This is the middle of a tail servo's three-piece housing. Heights run from its joint with the top piece, x from the output axis toward the motor end.
- Passes a 41 x 20.5 mm frame opening; cover joint at -24.
- Motor 17 x 18 mm at x 19.4, face at -4, M1.6 threads at y ±6, loses 3.7 W. Its pinion, 4.5 mm across, reaches +0.2.
- Bearing 10 x 3 mm at x 0, underside -4.5, 123 N.
- Sensor 9 mm across below it, face -5.5, bush 5 mm, lug screws at y ±6.6.
- 2 mm gear pins: x 11, foot -3.5; x 19.4, foot +0.8. Their gears stand at -1.2 (13.5 mm across) and +4.3 (hub hollow, 7 mm).
- Top piece: 17.4 mm round rooms at x 0 and 19.4; M1.6 screws at x 7, y ±7.9.
- M2 through-screws, 35 x 15 mm about x 10.
- Board 18.1 mm wide, top -22.5.
- Lead relief: 5.2 mm square neck, 1.3 mm long, axis -22.1; behind it a flange 7 mm wide, 1 mm thick.
- 2,000 a year.

The piece has to hold bearing, pins and motor in line and carry 3.7 W away, so I mill it from 6061-T6 and anodise its outside black. Deck, lips, bearing seat and pin seats are cut in one clamping, because they set the gear centres.

The motor's bore is 17.05 mm, close enough to pass heat. Seven grooves, 1.2 mm wide and 0.5 mm deep along the sides, add cooling area and still leave 0.98 mm of wall there.

The second gear's pin stands right above the motor's pinion. A 6.4 mm tower carries it, hollowed to 4.9 mm for the pinion and cut away on one side so that the first wheel can reach the teeth. The cut leaves 0.5 mm of metal beside the pin.

Two round lips, 1 mm high and 0.02 mm smaller in radius than the top piece's rooms, centre that piece. From below, a ledge takes the board.

CAD program (CadQuery, mm):

```python
"""Middle case.

The origin is the middle of the servo's underside: the joint with the top piece lies at z = 26.5, the output axis at x = -10.
"""

import math
import cadquery as cq

CASE_L, CASE_W = 40, 20  # goes into the standard servo opening of 41 x 20.5, tilted with its lead first
CORNER = 0.8
COVER_Z = 2.5
SPLIT_Z = 26.5
EDGE = 0.3  # broken edges and lead-ins
EAR_L = 54
GROOVES, GROOVE_W, GROOVE_PITCH, GROOVE_Z = 7, 1.2, 2.4, 8.2
GROOVE_SIDE, GROOVE_DEEP, GROOVE_BREAK, GROOVE_R = 0.5, 0.85, 12, 1.8
FIN_BEVEL_L, FIN_BEVEL_R = 22, 5  # the fins' upper edges are bevelled along the sides, and the bevels run out round
MOTOR_PINION_TEETH = 12
WHEEL_1_MODULE, WHEEL_1_TEETH, WHEEL_1_Z = 0.3, 44, 25.3
PINION_3_TEETH = 12
OUTPUT_MODULE, OUTPUT_TEETH = 0.5, 32
OUTPUT_X = -10
CENTRE_X = OUTPUT_X + OUTPUT_MODULE * (OUTPUT_TEETH + PINION_3_TEETH) / 2
MOTOR_X = CENTRE_X + WHEEL_1_MODULE * (WHEEL_1_TEETH + MOTOR_PINION_TEETH) / 2
RING_FIT = 0.006
CENTRE_PIN_Z = 23
SHORT_PIN_Z = 27.3
PIN_P7 = 1.99
LOWER_OUTSIDE, LOWER_Z = 10, 22
RELIEF_H = 0.2
ROOM_R = 8.7
WAIST_R = 7.1
THRUST_D, PIN_FLOOR = 3.6, 0.2  # bosses at the gears' ends; what the reamer leaves over a seat's floor, where the pin's chamfer lies
SEAT_DRILL = 1.9
SHOULDER_D = 8.8
DECK_Z, DECK_R, LIP_H, LIP_PLAY, LIP_PAST = 25, 7.8, 1, 0.02, 3
TOWER_D, TOWER_Z, TOWER_CUT = 6.4, 30.8, 6.9  # carries the short pin over the motor's pinion
PINION_ROOM_D, PINION_ROOM_Z = 4.9, 26.9
BAY_R, BAY_CENTRE, BAY_X, BAY_CORNER, BAY_Z = 8.35, -9.8, -0.3, 3.2, 21  # the sensor's bay
LEDGE_R = 9.2
LEDGE_Z = 4
COPPER_ROOM_Z = 5  # keeps the case off the board's tracks and vias
CASE_SCREW_X, CASE_SCREW_Y = 35, 15
CASE_SCREW_HOLE = 2.2
SMALL_D = 1.6
SMALL_HOLE = 1.8
SMALL_DRILL = 1.25
TOP_SCREW_X = -3
TOP_SCREW_Y = 7.9
TOP_THREAD_L, TOP_DRILL_L = 3.9, 4.5
MOTOR_D = 17
MOTOR_Z = 22.5
MOTOR_PLAY = 0.05
MOTOR_SCREW_Y = 6
MOTOR_SCREW_Z = 24.5
MOTOR_SCREW_BORE = 3.5
POT_SCREW_Y = 6.6
POT_BUSH_D = 5
LEAD_Z = 4.4
NOTCH = 5
WALL_T = 1.3
FLANGE_ROOM = 9.4
NOTCH_R = 1.1
CASE_SCREWS = [(i * CASE_SCREW_X / 2, j * CASE_SCREW_Y / 2) for i, j in ((-1, -1), (1, -1), (1, 1), (-1, 1))]
TOP_SCREWS = [(TOP_SCREW_X, j * TOP_SCREW_Y) for j in (-1, 1)]
MOTOR_SCREWS = [(MOTOR_X, j * MOTOR_SCREW_Y) for j in (-1, 1)]
POT_SCREWS = [(OUTPUT_X, j * POT_SCREW_Y) for j in (-1, 1)]
WALL_X = -CASE_L / 2 + WALL_T


def level(z, x=0, y=0):
    return cq.Workplane("XY", origin=(x, y, z))


def cut_corners(length, width, corner):
    """The corners of a rectangle whose own corners are cut at 45 degrees, anticlockwise."""
    x, y = length / 2, width / 2
    half = [(x - corner, -y), (x, corner - y), (x, y - corner), (x - corner, y)]
    return half + [(-a, -b) for a, b in half]


def groove_floor():
    """The corners of the grooves' floor: shallow along the middle of the sides, deeper toward the ends."""
    x, y = CASE_L / 2 - GROOVE_DEEP, CASE_W / 2
    half = [(GROOVE_BREAK, GROOVE_SIDE - y), (x, GROOVE_DEEP - y), (x, y - GROOVE_DEEP), (GROOVE_BREAK, y - GROOVE_SIDE)]
    return half + [(-a, -b) for a, b in half]


def stadium(radius, height, x0=-MOTOR_X, x1=MOTOR_X):
    return level(COVER_Z, (x0 + x1) / 2).slot2D(x1 - x0 + 2 * radius, 2 * radius).extrude(height)


def drilled(d, depth, point=118):
    """What a drill takes out from z = 0 downward: the full diameter to depth, and its point."""
    tip = -depth - d / 2 / math.tan(math.radians(point / 2))
    return (
        cq.Workplane("XZ")
        .polyline([(0, 0), (0, tip), (d / 2, -depth), (d / 2, 0)])
        .close()
        .revolve(360, (0, 0), (0, 1))
    )


def lead_in(d, mouth, inward, size=EDGE):
    """The chamfer at the mouth of a hole that runs inward from there."""
    return cq.Workplane(obj=cq.Solid.makeCone(d / 2 + size, d / 2, size, cq.Vector(*mouth), cq.Vector(*inward)))


case = level(COVER_Z).polyline(cut_corners(CASE_L, CASE_W, CORNER)).close().extrude(SPLIT_Z - COVER_Z)

# cooling grooves
core = (
    cq.Workplane("XY")
    .polyline(groove_floor())
    .close()
    .extrude(GROOVE_W)
    .edges("|Z")
    .edges(">X or <X")
    .fillet(GROOVE_R)
)
groove = cq.Workplane("XY").rect(EAR_L, EAR_L).extrude(GROOVE_W).cut(core)
# bevels on the fins
bevel = (
    cq.Workplane("XY")
    .slot2D(FIN_BEVEL_L + 2 * FIN_BEVEL_R, 2 * FIN_BEVEL_R)
    .extrude(GROOVE_SIDE, taper=45)
    .rotate((0, 0, 0), (1, 0, 0), 180)
)
bevel_y = CASE_W / 2 + FIN_BEVEL_R - GROOVE_SIDE
for k in range(GROOVES):
    z = GROOVE_Z + k * GROOVE_PITCH
    case = case.cut(groove.translate((0, 0, z)))
    for y in (-bevel_y, bevel_y):
        case = case.cut(bevel.translate((0, y, z)))

# two lips that centre the top case
lips = (
    level(SPLIT_Z)
    .pushPoints([(OUTPUT_X, 0), (MOTOR_X, 0)])
    .circle(ROOM_R - LIP_PLAY)
    .extrude(LIP_H)
    .faces(">Z")
    .edges()
    .chamfer(EDGE)
    .cut(
        level(SPLIT_Z, (OUTPUT_X + MOTOR_X) / 2)
        .rect(MOTOR_X - OUTPUT_X - 2 * LIP_PAST, CASE_W)
        .extrude(LIP_H)
    )
)
case = case.union(lips)

# gear deck with the centre boss and the tower
for x, r in ((OUTPUT_X, DECK_R), (MOTOR_X, DECK_R), (CENTRE_X, WAIST_R)):
    case = case.cut(level(DECK_Z, x).circle(r).extrude(SPLIT_Z + LIP_H - DECK_Z))
tower = (
    level(DECK_Z, MOTOR_X)
    .circle(TOWER_D / 2)
    .extrude(TOWER_Z - DECK_Z)
    .cut(level(DECK_Z, CENTRE_X).circle(TOWER_CUT).extrude(TOWER_Z - DECK_Z))
)
case = case.union(level(DECK_Z, CENTRE_X).circle(THRUST_D / 2).extrude(WHEEL_1_Z - DECK_Z)).union(tower)

# from below: the board's seat, the sensor's bay, the motor's bore and the cable notch
bay = (
    level(COVER_Z, BAY_CENTRE)
    .moveTo(0, -BAY_R)
    .lineTo(BAY_X - BAY_CENTRE, -BAY_R)
    .lineTo(BAY_X - BAY_CENTRE, BAY_R)
    .lineTo(0, BAY_R)
    .threePointArc((-BAY_R, 0), (0, -BAY_R))
    .close()
    .extrude(BAY_Z - COVER_Z)
    .edges("|Z")
    .edges(">X")
    .fillet(BAY_CORNER)
)
notch_h = LEAD_Z + NOTCH / 2 - COVER_Z
# the room behind the end wall for the strain relief's flange
flange_room = (
    level(COVER_Z, WALL_X)
    .box(FLANGE_ROOM / 2, FLANGE_ROOM, notch_h, centered=(False, True, False))
    .edges("|Z")
    .fillet(NOTCH_R)
)
case = (
    case.cut(stadium(LEDGE_R, LEDGE_Z - COVER_Z))
    .cut(stadium(BAY_R, COPPER_ROOM_Z - COVER_Z, BAY_CENTRE))
    .cut(bay)
    .cut(level(COVER_Z, MOTOR_X).circle((MOTOR_D + MOTOR_PLAY) / 2).extrude(MOTOR_Z - COVER_Z))
    .cut(level(COVER_Z, MOTOR_X).circle(PINION_ROOM_D / 2).extrude(PINION_ROOM_Z - COVER_Z))
    .cut(lead_in(MOTOR_D + MOTOR_PLAY, (MOTOR_X, 0, LEDGE_Z), (0, 0, 1)))
    .cut(flange_room)
    .cut(level(COVER_Z, WALL_X).rect(4 * WALL_T, NOTCH).extrude(notch_h))
)

# reamed seats for the pins; the centre pin stands on the floor of its own
case = (
    case.copyWorkplane(level(WHEEL_1_Z))
    .pushPoints([(CENTRE_X, 0)])
    .cboreHole(SEAT_DRILL, PIN_P7, WHEEL_1_Z - CENTRE_PIN_Z - PIN_FLOOR, WHEEL_1_Z - CENTRE_PIN_Z)
    .copyWorkplane(level(TOWER_Z))
    .pushPoints([(MOTOR_X, 0)])
    .cboreHole(SEAT_DRILL, PIN_P7, TOWER_Z - SHORT_PIN_Z, TOWER_Z - DECK_Z)
)

# seat of the lower bearing, whose shoulder clears the inner ring, and of the sensor's bush
for d, z in ((LOWER_OUTSIDE - RING_FIT, LOWER_Z), (SHOULDER_D, LOWER_Z - RELIEF_H), (POT_BUSH_D, BAY_Z)):
    case = case.cut(level(z, OUTPUT_X).circle(d / 2).extrude(DECK_Z - z))
case = case.cut(lead_in(LOWER_OUTSIDE - RING_FIT, (OUTPUT_X, 0, DECK_Z), (0, 0, -1)))

# screw holes
case = (
    case.copyWorkplane(level(TOWER_Z))
    .pushPoints(CASE_SCREWS)
    .hole(CASE_SCREW_HOLE)
    .copyWorkplane(level(TOWER_Z))
    .pushPoints(POT_SCREWS)
    .hole(SMALL_D)
    .copyWorkplane(level(DECK_Z))
    .pushPoints(MOTOR_SCREWS)
    .cboreHole(SMALL_HOLE, MOTOR_SCREW_BORE, DECK_Z - MOTOR_SCREW_Z)
)
for x, y in TOP_SCREWS:
    case = case.cut(drilled(SMALL_DRILL, TOP_DRILL_L).translate((x, y, SPLIT_Z)))
    case = case.cut(level(SPLIT_Z, x, y).circle(SMALL_D / 2).extrude(-TOP_THREAD_L))

result = case
```
